Between the front wheel of a model motorcycle and each brake caliper, a spacer on the 3 mm axle keeps the two apart; that makes 6,000 a year. Its inner end touches the wheel's ball bearing, whose inner ring is 4.25 mm across, with the shield just outside it. Its outer end lies 1.7 mm further out, meets a 4 mm bush on the axle, whose chamfers leave it a flat end face from 3.45 to 3.6 mm across, and is the inward stop for the caliper, which has a 4.1 mm hole and floats 0.1 mm along the axle. Turning screw heads pass 3.75 mm from the axle's centre. A crash can push 13 N through it sideways.

The two ends ask for different diameters. Toward the bearing the spacer is 4 mm across for 0.5 mm, so it touches the inner ring and never the shield. A plain 4 mm spacer would slip into the caliper's 4.1 mm hole, so the rest is 5 mm. After the edge's chamfer, that leaves a ring 0.25 mm wide for the caliper to rest on, and 1.25 mm to the screw heads.

Brass turns cleanly at this size, and the caliper can rub on it without a coating. The bore is 3.05 mm, an easy slide on the axle, with a lead-in at both ends. It is turned and drilled on the bar, then faced to length. In a crash the small end sees 13 N on 3.2 mm², or 4 MPa. The bush's narrow face presses harder on the other end, with 13 N on 0.83 mm², or 16 MPa, which brass still carries easily.

The model, in CadQuery:

```python
"""Wheel spacer."""

import cadquery as cq

EDGE = 0.2  # lead-in on turned ends and bores
HUB_HALF = 6
CALIPER_Y = 7.7
WHEEL_SPACER = [(4, 0.5), (5, CALIPER_Y - HUB_HALF - 0.5)], [(3.05, CALIPER_Y - HUB_HALF)]

outside, inside = WHEEL_SPACER
(boss_d, boss_length), (rim_d, rim_length) = outside
bore_d, _ = inside[0]

rim = (
    cq.Workplane("XY", origin=(0, 0, boss_length))
    .circle(rim_d / 2)
    .extrude(rim_length)
    .edges("%CIRCLE")
    .chamfer(EDGE)
)

bore = cq.Workplane("XY").circle(bore_d / 2).extrude(boss_length + rim_length)

result = (
    cq.Workplane("XY")
    .circle(boss_d / 2)
    .extrude(boss_length)
    .union(rim)
    .cut(bore)
    .edges("%CIRCLE")
    .edges(cq.selectors.RadiusNthSelector(0))
    .chamfer(EDGE)
)
```
